- Pressed by the thumb to prime a carburetor. It must spring back by itself and draw fuel in, and the user must see the fuel arrive.
- Datum: the flat underside of a plastic base, with the bulb's axis square to it.
- Seat: a ring groove in the base, 0.9 mm deep, 16 mm inside and 22.6 mm outside diameter.
- A centring ring rises 2.5 mm from the base inside the bulb, 16 mm across at its foot and 15.6 mm at its top.
- A flat steel plate with an 18.3 mm hole is screwed down onto the base's underside, round the bulb.
- Inside volume: at least 2.5 cm³.
- Petrol-oil mix with ethanol, sunlight, -20 to 60 °C.
- 200,000 a year.

Fuel must be visible and the wall must recover after each press, so the bulb is clear thermoplastic polyurethane, injection-moulded in one piece.

Its flange is 22 mm across and 1.1 mm thick. The groove is only 0.9 mm deep, so the steel plate squeezes the flange by 0.2 mm and makes the seal without a gasket. The plate covers a ring 1.85 mm wide.

The dome is 18 mm outside, which passes the plate's hole with 0.15 mm a side. With a 1 mm wall it is 16 mm inside and fits over the centring ring. At 18.7 mm overall height it holds about 2.9 cm³.

The side narrows by 0.2 mm in radius up to half height and then curves in to a small flat top. Nothing inside is wider than the mouth, so the core pulls straight out. The even wall folds in smoothly under a thumb. Resistance to fuel and sunlight has to be tested.

The model, in CadQuery:

```python
"""Bulb. z = 0 is the flange's face on the groove's floor, 0.9 mm inside the base from its underside; the dome points down, toward -z."""

import cadquery as cq

BULB_D = 18
BULB_H = 18.7
BULB_WALL = 1
BULB_FLANGE = (22, 1.1)


def dome(wall=0):
    r, high = BULB_D / 2 - wall, BULB_H - wall
    return (
        cq.Workplane("XZ")
        .moveTo(r, 0)
        .lineTo(r - 0.2, -BULB_H / 2)
        .tangentArcPoint((3 - wall / 4, -high), relative=False)
        .lineTo(0, -high)
        .lineTo(0, 0)
        .close()
        .revolve(360, (0, 0, 0), (0, 1, 0))
    )


flange = cq.Workplane("XY").circle(BULB_FLANGE[0] / 2).extrude(-BULB_FLANGE[1])

result = dome().union(flange).cut(dome(BULB_WALL))
```
